The forearm of a lifting manipulator is a box that runs level from its elbow and then bends down. Please design the box's lower wall.

Origin: the elbow's axis, at the forearm's underside. A solid block, 90 mm wide, ends at x = 55. Two side plates stand 90 mm apart, inside to inside. Their lower edges run level towards a corner at x = 846, where they turn down 45° with a radius of 130 mm. The wall lies flush between these edges. At the far end a vertical tube, 76 mm across, stands at x = 1,150; keep clear of it.

A hose bundle of 16 mm and a tube of 8 mm enter from below at x = 150, through a grommet for a 44 mm hole. The hanging load compresses this wall with up to 18 kN. 120 forearms a year.

This wall is a strip 90 mm wide that follows the side plates' edges, so it can be welded along both sides. It is cut flat from 5 mm S355 and rolled at the knee to the 130 mm radius.

The weakest place is the hose hole, 44 mm at x = 150. There 46 mm of width is left, and 18,000 / (46 × 5) ≈ 78 MPa at most, which S355 takes with room to spare. The hole is cut with the outline, in the flat part well before the bend.

The strip starts against the block at x = 55. After the knee it goes on down the slope and stops at about x = 1,063, nearly 50 mm before the vertical tube. Carried on to the tip it would run into that tube.

The part in CadQuery (millimetres):

```python
"""Bottom strip."""

from math import cos, radians, sin, tan
import cadquery as cq

FORE = 1150
FORE_TOP, FORE_H, FORE_INSIDE, FORE_T, ROOT_X = -212, 100, 90, 5, (-75, 55)
FORE_MID, TIP_Z, KNEE_R, KNEE_ANGLE = FORE_TOP - FORE_H / 2, -545, 180, 45
LOOP_X, LOOP_HOLE = 150, 44  # where the hoses enter the forearm
KNEE_X = FORE - (FORE_MID - TIP_Z) / tan(radians(KNEE_ANGLE))
BOTTOM_STRIP_SHORT = 75


def cranked(start, knee, end, angle, radius, depth):
    """A band of one depth about a line along x that turns down by angle at knee, and ends `end` further on."""
    bend = radius * tan(radians(angle / 2))
    outer = radius + depth / 2
    turn = radians(angle)
    return (
        cq.Workplane("XZ")
        .moveTo(start, depth)
        .lineTo(knee - bend, depth)
        .tangentArcPoint((outer * sin(turn), outer * (cos(turn) - 1)))
        .polarLine(end - bend, -angle)
        .polarLine(depth, -90 - angle)
        .polarLine(end - bend, 180 - angle)
        .tangentArcPoint((knee - bend, 0), relative=False)
        .lineTo(start, 0)
        .close()
    )


SLOPE_L = (FORE_MID - TIP_Z) / sin(radians(KNEE_ANGLE))
side = -1
short = BOTTOM_STRIP_SHORT
holes = [LOOP_X]

offset = side * (FORE_H - FORE_T) / 2
mitre = offset * tan(radians(KNEE_ANGLE / 2))
band = cranked(ROOT_X[1], KNEE_X + mitre, SLOPE_L + mitre - short, KNEE_ANGLE, KNEE_R + offset, FORE_T)
strip = band.extrude(FORE_INSIDE / 2, both=True).cut(
    cq.Workplane("XY").pushPoints([(x, 0) for x in holes]).circle(LOOP_HOLE / 2).extrude(FORE_T)
)

result = strip
```
